A small cord pulley swings through 127 degrees on a fixed steel spindle of 4.96 mm, some 300 times a day, and needs a bearing. The pulley is steel, 5.5 mm thick, with a 7 mm bore. Measured down from its top face, the cord pulls 2.5 mm below, a link pushes 7.3 mm below, and the frame's cheek lies 13.5 mm below. The pulley must not sink toward that cheek. Cord and link together load the bearing with up to 530 N. When the hand snaps shut, a lug under the pulley hits a rubber stop, 10 mm below the top face, and that loads the bearing with about 650 N for a moment. It is greased at assembly and closed in; 200 a year.

The link pushes 1.8 mm below the pulley's own underside, so a bearing only as long as the pulley is thick would be tilted by every stroke. One sleeve of 13.3 mm reaches past both forces, and past the stop's blow. Its lower end stands 0.2 mm off the cheek, so it also keeps the pulley at its height.

In a straight bore the pressure at 530 N is 530 / (5 x 13.3) = 8 MPa, which greased phosphor bronze takes at this slow swing. The stop's 650 N make it 650 / (5 x 13.3) = 9.8 MPa on average. They act 3.3 mm from the lower end, so they bear on only some 3 x 3.3 = 9.9 mm and press hardest at that end, with about 2 x 650 / (5 x 9.9) = 26 MPa. The bronze takes that too, for the moment that it lasts. The sleeve is turned from bar and reamed.

The outside is 7.04 mm, a press fit in the pulley. Pressing closes the bore by about 0.04 mm, so it is made 5.05 mm and ends at 5.01 inside the pulley, with 0.05 mm of play on the spindle. The 7.8 mm below the pulley are not squeezed and stay at 5.05, which is 0.02 mm further off the spindle all round. As drawn, the sleeve therefore tilts until its lower end touches, and bears on two short edges, harder than the sums above say. This must change: the bore is to be made 4.9 mm, and reamed right through to 5.01 mm once the sleeve is in the pulley. Chamfers of 0.3 mm at both ends start the sleeve into the pulley and the spindle into the sleeve.

The model, in build123d:

```python
"""Pulley bush.

z = 0 is its lower end, 13.3 mm below the pulley's top face. CHEEK and PULLEY_LOW are measured from the middle between the frame's two cheeks.
"""

from build123d import *

PIN_CHAMFER = 0.3
BUSH_PRESS = 0.04
CHEEK = 17.5
PIVOT_BUSH_OD = 7
CHEEK_PLAY = 0.2
PULLEY_LOW = -9.5
PULLEY_T = 5.5
PULLEY_BUSH_BORE = 5.05  # it closes by 0.04 when pressed in
PULLEY_HIGH = PULLEY_LOW + PULLEY_T
PULLEY_BUSH_L = PULLEY_HIGH + CHEEK - CHEEK_PLAY
outside = PIVOT_BUSH_OD + BUSH_PRESS
inside = PULLEY_BUSH_BORE
length = PULLEY_BUSH_L
edge = PIN_CHAMFER

with BuildPart() as piece:
    with BuildSketch():
        Circle(outside / 2)
        Circle(inside / 2, mode=Mode.SUBTRACT)
    extrude(amount=length)
    if edge:
        chamfer(piece.edges().filter_by(GeomType.CIRCLE), edge)

result = piece.part
```
